- Job: stop the left front tyre of a glass lifter from throwing dirt at the hood beside it.
- Datum: the wheel's axle line, and the machine's centreline for sideways positions.
- Tyre: 300 mm in diameter, 215 to 315 mm from the centreline in its middle position. It does not steer, but slides 50 mm either way.
- Keep at least 30 mm from the tread. Cover at least the inner 35 mm of the centred tyre, from the battery cover to 45° ahead of the top.
- Carrier: the hood's flat steel side, 149 mm from the centreline.
- Rear neighbour: the battery cover's upright front wall, 138 mm behind the axle.
- Reach no further than 290 mm from the centreline, so that the machine stays narrow.
- A boot may press on the outer edge with 200 N. Wet, gritty sites.
- 120 a year.

A strip of 3 mm S235, laser-cut and rolled, is enough, and it welds straight to the steel hood side.

Seen from the side it runs flat from the battery cover's wall to above the axle, then follows a 190 mm outer radius forward through 56° and ends in a short straight lip. The inside radius of 187 mm leaves 37 mm over the tread.

It is 110 mm wide and so ends 259 mm from the centreline. That covers the inner 44 mm of the centred tyre. The outer part stays open, which is the price of a narrow machine.

The boot load sets the thickness. If only the 138 mm flat part resists, 200 N × 110 mm bends it with 106 MPa. Sheet of 2 mm would see 239 MPa and yield. The front outer corner, where shins pass, is rounded to 20 mm.

The model, in build123d:

```python
"""Left mudguard: x outward from the hood's side, which is 149 from the centreline; y rearward and z up from the axle line."""

import math
from build123d import *

WING_FRONT = 138
MUDGUARD_R, MUDGUARD_W, MUDGUARD_T, MUDGUARD_ANGLE = 190, 110, 3, 56


def sin(angle):
    return math.sin(math.radians(angle))


def cos(angle):
    return math.cos(math.radians(angle))


def tan(angle):
    return math.tan(math.radians(angle))


def polar(radius, angle, about=(0, 0)):
    return about[0] + radius * cos(angle), about[1] + radius * sin(angle)


Z = Vector(0, 0, 1)


def outline(*corners):
    """A sketch through corners (x, y), each rounded if it has a radius as third size."""
    edges, ends = [], []
    for before, corner, after in zip((corners[-1], *corners), corners, (*corners[1:], corners[0])):
        at = Vector(*corner[:2])
        if len(corner) < 3:
            ends.append((at, at))
            continue
        back, on = (Vector(*before[:2]) - at).normalized(), (Vector(*after[:2]) - at).normalized()
        half = math.acos(back.dot(on)) / 2
        ends.append((at + back * corner[2] / math.tan(half), at + on * corner[2] / math.tan(half)))
        edges.append(Edge.make_three_point_arc(ends[-1][0], at + (back + on).normalized() * corner[2] * (1 / math.sin(half) - 1), ends[-1][1]))
    edges += [Edge.make_line(a[1], b[0]) for a, b in zip(ends, ends[1:] + ends[:1]) if (a[1] - b[0]).length > 1e-6]
    face = Face(Wire(edges))
    return Sketch([face if face.normal_at().Z > 0 else -face])


def strip(t, *corners):
    """The section of sheet of thickness t, bent to the left along its outer skin; inner corners give the outer radius."""
    inner = []
    for k, corner in enumerate(corners):
        legs = [(Vector(*b[:2]) - Vector(*a[:2])).normalized() for a, b in zip(corners, corners[1:])][max(k - 1, 0):k + 1]
        normal = Z.cross(legs[0] + legs[-1]).normalized()
        at = Vector(*corner[:2]) + normal * t / normal.dot(Z.cross(legs[0]))
        inner.append((at.X, at.Y, *(r - math.copysign(t, legs[0].cross(legs[-1]).Z) for r in corner[2:])))
    return outline(*corners, *inner[::-1])


def prism(sketch, start, end, plane=Plane.XY, mode=Mode.ADD):
    extrude(plane.offset(start) * sketch, end - start, dir=plane.z_dir, mode=mode)


SIDE = Plane.YZ


def mudguard(side):
    r, reach = MUDGUARD_R, MUDGUARD_R * tan(MUDGUARD_ANGLE / 2)
    tip = polar(reach + 25, 180 + MUDGUARD_ANGLE, (-reach, r))
    prism(strip(MUDGUARD_T, (WING_FRONT, r), (-reach, r, r), tip), *sorted((0, side * MUDGUARD_W)), SIDE)


with BuildPart() as guard:
    mudguard(1)
    fillet(guard.edges().group_by(Axis.X)[-1].sort_by(Axis.Y)[:3].sort_by(SortBy.LENGTH)[0], 20)

result = guard.part
```
